This panel closes the service opening in the back of a treatment cabinet and carries the parts that sit there. The opening is 264 mm wide and 390 mm high, in a flat wall; its centre is the datum, X to the side and Y up.

The wall has M4 holes at (±105, ±203.5) and (±140, 62). The panel carries:
- two 80 mm filter fans, 90 g each, at (±47, 108), with M4 threads on a 71.5 mm square; they blow inward
- a snap-in mains inlet at (50, 7), cut-out 28 wide × 48 high, for 3 mm panels
- a 12 mm panel socket at (−50, 7)
- a 220 g electrode plate, hung on stick-on studs below these.

Fingers must not reach the fan blades. Material behind mains parts has to be V-0 rated. Quantity: 200 a year.

Every feature here is a cut through a flat sheet, so the panel is CNC routed from ABS V0, with no tooling of its own. A 2 mm cutter makes the inlet's 1 mm corners. A laser is ruled out: ABS melts at the edge and gives off hydrogen cyanide, and the flame retardant can add corrosive fumes. The inlet's catches set the thickness at 3 mm.

At 296 × 424 mm with 12 mm corners, it laps the wall by 16 mm at the sides and 17 mm at top and bottom. That gives the six M4 screws a land outside the opening. Their holes are 5 mm, which takes up errors in the wall.

Each fan blows through nine slots 4.5 mm wide at 8 mm pitch, cut to fill a circle. They are too narrow for a finger, and the 3.5 mm bars between them stay stiff enough at this length. The open area is about 2,400 mm² per fan. The fan screws also get 5 mm holes. The area below the inlet stays plain, so the hanging studs have a clean surface to stick to.

The model, in FreeCAD:

```python
"""Rear panel. The origin is 62 mm above the centre of the wall's opening, on the wall's outer face; Y is up and Z points outward."""

import math
import FreeCAD as App
import Part
from FreeCAD import Vector

REAR_PANEL, REAR_OPENING, REAR_AT, REAR_T = (296, 424), (264, 390), (0, -62), 3  # panel, opening in the wall, centre of both, thickness
FAN_PITCH = 71.5
FAN_AT = [(-47, 46), (47, 46)]
INLET, INLET_AT, RETURN_AT = (28, 48), (50, -55), (-50, -55)  # IEC 60320 C14
RETURN_SOCKET_D = 12


def square(x, y):
    return [(i * x / 2, j * y / 2) for i in (-1, 1) for j in (-1, 1)]


def rounded(size, corner, at=(0, 0)):
    box = Part.makeBox(size[0], size[1], REAR_T, Vector(at[0] - size[0] / 2, at[1] - size[1] / 2, 0))
    return box.makeFillet(corner, [e for e in box.Edges if e.BoundBox.ZLength > REAR_T / 2])


def slot(length, width, x, y):
    r = width / 2
    left, right = x - length / 2 + r, x + length / 2 - r
    outline = Part.Wire([
        Part.LineSegment(Vector(left, y - r, 0), Vector(right, y - r, 0)).toShape(),
        Part.Arc(Vector(right, y - r, 0), Vector(right + r, y, 0), Vector(right, y + r, 0)).toShape(),
        Part.LineSegment(Vector(right, y + r, 0), Vector(left, y + r, 0)).toShape(),
        Part.Arc(Vector(left, y + r, 0), Vector(left - r, y, 0), Vector(left, y - r, 0)).toShape(),
    ])
    return Part.Face(outline).extrude(Vector(0, 0, REAR_T))


REAR_SCREWS = [(x, REAR_AT[1] + y) for x, y in square(210, (REAR_PANEL[1] + REAR_OPENING[1]) / 2)] + [(side * (REAR_PANEL[0] + REAR_OPENING[0]) / 4, 0) for side in (-1, 1)]
FAN_SCREWS = [(x + i, y + j) for x, y in FAN_AT for i, j in square(FAN_PITCH, FAN_PITCH)]


def make_rear_panel():
    panel = rounded(REAR_PANEL, 12, REAR_AT)
    openings = [Part.makeCylinder(2.5, REAR_T, Vector(x, y, 0)) for x, y in REAR_SCREWS + FAN_SCREWS]
    for x, y in FAN_AT:
        for row in range(-4, 5):
            openings.append(slot(2 * round(math.sqrt(37 ** 2 - (8 * row) ** 2)), 4.5, x, y + 8 * row))
    openings.append(rounded(INLET, 1, INLET_AT))
    openings.append(Part.makeCylinder(RETURN_SOCKET_D / 2, REAR_T, Vector(*RETURN_AT, 0)))
    return panel.cut(openings)


result = make_rear_panel()
Part.show(result)
```
